Each end of a cart's lifting deck needs a stiff rim under its 10 mm top plate. There are two a cart, 80 a year.

Datum: the underside of the top plate, at mid-width. The rim fits between two side members 1,936 apart. Outside it lies a 5 mm cover band that hangs down 90. Under it a rubber safety edge is glued, 15 wide and 24 high, which must hang 4 lower than the band and needs a flat, full-width seat. Five lengthwise bars, 20 thick and 70 deep at their ends, are welded to its inner face.

At one end of the deck a small junction box sits on the inner face, 560 to the right, seen from outside, and 35 down. Two M4 screws, 21 to each side of its middle, go 5 mm deep. The outer face must stay closed. No load is placed on the deck here.

The safety edge settles the section. It must end 94 below the plate and is 24 high, so its seat lies at 70; it is 15 wide, so the rim is too. An angle or tube would leave a rounded or hollow seat. Solid flat bar, 70 x 15 in S235, gives a flat one and only needs sawing to 1,936.

The 70 depth also meets the lengthwise bars over their whole height, so each gets a full weld.

The junction box's two M4 threads are blind, 6.5 deep, in a hole that ends about 5 mm short of the outer face. They are tapped in a jig. I put them in both bars, although one end of the deck doesn't use them, so that there is a single piece to make and stock. Paint goes on after the deck is welded.

The model, in CadQuery:

```python
"""End bar, seen from outside: x to the right, y up. y = 0 is its mid-height, 35 under the top plate.
Its inner face is z = 0; the threads for the junction box are used at one end of the deck only."""

import cadquery as cq

DECK_W = 2000
SIDE_X = DECK_W / 2 - 12
BAND_T = 5
BAR_T = 15
BAR_H = 70
GRID_W = 2 * (SIDE_X - BAND_T - BAR_T)
EDGE_BOX_X = 560
EDGE_SCREWS = [(-21, 0), (21, 0)]
EDGE_TAPS = 6.5
COARSE = {4: 0.7, 24: 3}  # pitches of the blind threads


def blind_thread(d, deep):
    """A tapped blind hole that starts at z = 0: thread, three pitches of drilled hole, the drill's point."""
    core, floor = (d - COARSE[d]) / 2, deep + 3 * COARSE[d]
    return (
        cq.Workplane("XZ")
        .polyline([(0, 0), (d / 2, 0), (d / 2, deep), (core, deep), (core, floor), (0, floor + 0.6 * core)])
        .close()
        .revolve(360, (0, 0, 0), (0, 1, 0))
    )


part = cq.Workplane("XY").box(GRID_W, BAR_H, BAR_T, centered=(True, True, False))
for x, y in EDGE_SCREWS:
    part = part.cut(blind_thread(4, EDGE_TAPS).translate((EDGE_BOX_X + x, y, 0)))

result = part
```
